This coloured face plate surrounds the rubber keys of a child's remote control. Datum: y from the tail, x from the centre line, z from the underside.

- Recess in the upper shell: seat at z = 24.4, y from 24.45 to 126.55. Half-widths of about 15, 18, 24, 19 and 7 mm at y = 32.5, 69.5, 86, 117.5 and 126. The seat is a ledge all round, 1.65 mm wide and 1.3 mm thick; inside it the shell is open.
- Keys, tops at z = 27.6, travel 0.7 mm. Mirrored pairs, x and y: 1.9–18.6, 100.2–117.5; 2–20.2, 79.6–94.8; 8.5–18, 65.7–80.9; 1.9–13.3, 48.7–61.6; 1.9–12, 30.3–48. One in the middle: ±4.4, 62.6–75.8. Their exact outlines are fixed.
- Board top at z = 19.85, with a 1 mm key mat on it that must not lift.
- Screws, 2.6 mm, come up at (±7.2, 121.3) and (0, 30.5), to z = 24.95.
- No fastener may show; 100,000 a year.

The plate can do more than decorate: it can clamp the stack. Three bosses, 5.2 mm across, reach down through the mat to the board. Screws from below draw plate, upper shell and board together, and reach 5.1 mm into each boss: 3 mm of full thread and a 2.1 mm point. The holes end 0.7 mm under the face, so nothing shows. Fully round, the two bosses at the nose would run 0.04 mm into the ledge of the upper shell. So each has a flat on that side, 2.4 mm from its axis, which leaves 0.2 mm of air: more than the 0.15 mm that the plate can shift in its recess.

ABS 1.8 mm thick puts the face at z = 26.2. Keys then stand 1.4 mm proud and are still 0.7 mm proud when pressed, so a small finger feels the whole stroke. Each opening has 0.2 mm round its key, enough for soft rubber to move without rubbing.

Five thin posts, 2 mm across, end on the mat between the keys and hold it down where the bosses are far away.

Bosses and posts all point down into one mould half, so two plates make the part. The face has a raised disc in a shallow moat, and panel lines 0.3 mm deep.

The model, in FreeCAD:

```python
"""Handset inlay."""

import math
import FreeCAD as App
import Part
from FreeCAD import Vector

GAP = 0.2
DRAFT = 0.7
BIG_PILOT = 2.05
BIG_BOSS = 5.2
LINE = (0.5, 0.3)
INLAY = [(0, 24.6, 1), (15, 32.5, 1), (18, 69.5, 1), (24, 86, 1), (19, 117.5, 1), (7.3, 126.4, 1)]
INLAY_Z = 24.4
INLAY_T = 1.8
INLAY_LEDGE = 1.5  # how far the upper shell's ledge reaches in under the plate's edge
DISC_Y = 97.6
DISC_D = 12.6
DISC_MOAT = 0.6
HANDSET_KEYS = {  # outline, and the centre of the key's carbon contact, which is not used here
    "top": ([(8.6, 100.2, 0.5), (18.6, 100.2, 0.8), (15.5, 114.7, 1), (12.3, 117.5, 1), (9.3, 115.6, 1), (9.3, 112.2, 0.5), (1.9, 112.2, 0.8), (1.9, 106.2, 0.5), (7, 104.6, 6)], (12.5, 107)),
    "upper": ([(2, 79.6, 0.8), (20.2, 86, 0.8), (19.6, 94.8, 0.8), (8.6, 94.8, 0.5), (7, 90.6, 6), (2, 89, 0.5)], (12.5, 89)),
    "side": ([(8.5, 65.7, 0.8), (13.6, 66.7, 0.8), (18, 80.9, 0.8), (8.5, 77.7, 0.8)], (12, 73)),
    "play": ([(0, 62.6, 0.8), (4.4, 64.2, 0.8), (4.4, 75.8, 0.8), (0, 74.6, 0.8), (-4.4, 75.8, 0.8), (-4.4, 64.2, 0.8)], (0, 69)),
    "turn": ([(1.9, 48.7, 0.8), (12.6, 51.8, 0.8), (13.3, 61.6, 0.8), (1.9, 57.5, 0.8)], (7.5, 55)),
    "volume": ([(5, 30.3, 0.8), (11, 33.2, 0.8), (12, 48, 0.8), (1.9, 43.6, 0.8), (1.9, 35, 0.8), (5, 34.8, 0.5)], (7, 39.5)),
}
HANDSET_BOARD_Z = 18.25
HANDSET_BOARD_T = 1.6
MAT_T = 1.0
KEYPAD_POSTS = [(0, 116), (0, DISC_Y), (9, 62.9), (-9, 62.9), (0, 46)]
INLAY_SCREWS = [(7.2, 121.3), (-7.2, 121.3), (0, 30.5)]


def tan(angle):
    return math.tan(math.radians(angle))


def both(half):
    """The whole outline from its right half."""
    return [*half, *[(-x, *rest) for x, *rest in reversed(half) if x]]


def outline(corners, inset=0, z=0):
    """The closed wire through the rounded corners, moved inward by inset."""
    points, turns, edges = [Vector(c[0], c[1], z) for c in corners], [], []
    for k, corner in enumerate(corners):
        u = (points[k] - points[k - 1]).normalize()
        v = (points[(k + 1) % len(points)] - points[k]).normalize()
        at = points[k] + Vector(-u.y - v.y, u.x + v.x, 0) * (inset / (1 + u.dot(v)))
        r = max(corner[2] - math.copysign(1, u.cross(v).z) * inset, 0.1) if len(corner) > 2 and corner[2] else 0
        half = math.acos(u.dot(v)) / 2
        reach = r * math.tan(half)
        middle = at + (v - u).normalize() * (r * (1 / math.cos(half) - 1))
        turns.append((at - u * reach, middle, at + v * reach, r))
    for before, (start, middle, end, r) in zip([turns[-1], *turns], turns):
        if (start - before[2]).Length > 1e-6:
            edges.append(Part.LineSegment(before[2], start).toShape())
        if r:
            edges.append(Part.Arc(start, middle, end).toShape())
    return Part.Wire(edges)


def slab(corners, z0, z1, inset=0):
    """An extrusion of the outline from z0 up to z1."""
    return Part.Face(outline(corners, inset, z0)).extrude(Vector(0, 0, z1 - z0))


def bar(x0, x1, y0, y1, z0, z1):
    return Part.makeBox(abs(x1 - x0), abs(y1 - y0), z1 - z0, Vector(min(x0, x1), min(y0, y1), z0))


def post(x, y, d, tip, root):
    """A boss: d across at the tip."""
    h = root - tip
    return Part.makeCone(d / 2, d / 2 + h * tan(DRAFT), h, Vector(x, y, tip))


def hole(x, y, d, z0, z1):
    return Part.makeCylinder(d / 2, z1 - z0, Vector(x, y, z0))


def section(corners):
    """The half section (radius, height) of a round piece, to be revolved about Z."""
    return Part.Face(outline(corners)).rotated(Vector(0, 0, 0), Vector(1, 0, 0), 90)


MAT_Z = HANDSET_BOARD_Z + HANDSET_BOARD_T


def make_handset_inlay():
    top = INLAY_Z + INLAY_T
    # The room inside the ledge, drafted like the bosses; it gives the two at the nose their flats
    room = Part.makeLoft([outline(both(INLAY), INLAY_LEDGE + GAP + (INLAY_Z - z) * tan(DRAFT), z) for z in (MAT_Z - 1, top)], True, True)

    inlay = slab(both(INLAY), INLAY_Z, top)
    inlay = inlay.cut(hole(0, DISC_Y, DISC_D + 2 * DISC_MOAT, top - LINE[1], top))
    disc = section([(0, -0.5), (DISC_D / 2, -0.5), (DISC_D / 2 - 0.1, 0.7, 0.6), (0, 0.9)])
    disc = disc.revolve(Vector(0, 0, 0), Vector(0, 0, 1), 360)
    inlay = inlay.fuse(disc.translated(Vector(0, DISC_Y, top))).removeSplitter()

    for s in (1, -1):  # panel lines
        inlay = inlay.cut(bar(s * (DISC_D / 2 + 0.3), s * 30, DISC_Y - LINE[0] / 2, DISC_Y + LINE[0] / 2, top - LINE[1], top))
        line = bar(0, s * 25, -LINE[0] / 2, LINE[0] / 2, top - LINE[1], top)
        line = line.rotated(Vector(0, 0, 0), Vector(0, 0, 1), s * 17)
        inlay = inlay.cut(line.translated(Vector(0, 59.8, 0)))

    holes = [slab(corners, INLAY_Z, top + 1, inset=-GAP) for corners, _ in HANDSET_KEYS.values()]
    holes += [h.mirror(Vector(0, 0, 0), Vector(1, 0, 0)) for h in holes if h.CenterOfMass.x > 1]
    inlay = inlay.cut(holes)

    posts = [post(x, y, BIG_BOSS, MAT_Z, INLAY_Z + 0.5).common(room).Solids[0] for x, y in INLAY_SCREWS]
    posts += [post(x, y, 2, MAT_Z + MAT_T, INLAY_Z + 0.5) for x, y in KEYPAD_POSTS]
    inlay = inlay.fuse(posts).removeSplitter()
    inlay = inlay.cut([hole(x, y, BIG_PILOT, MAT_Z, top - 0.7) for x, y in INLAY_SCREWS])
    return inlay.removeSplitter()


result = make_handset_inlay()
Part.show(result)
```
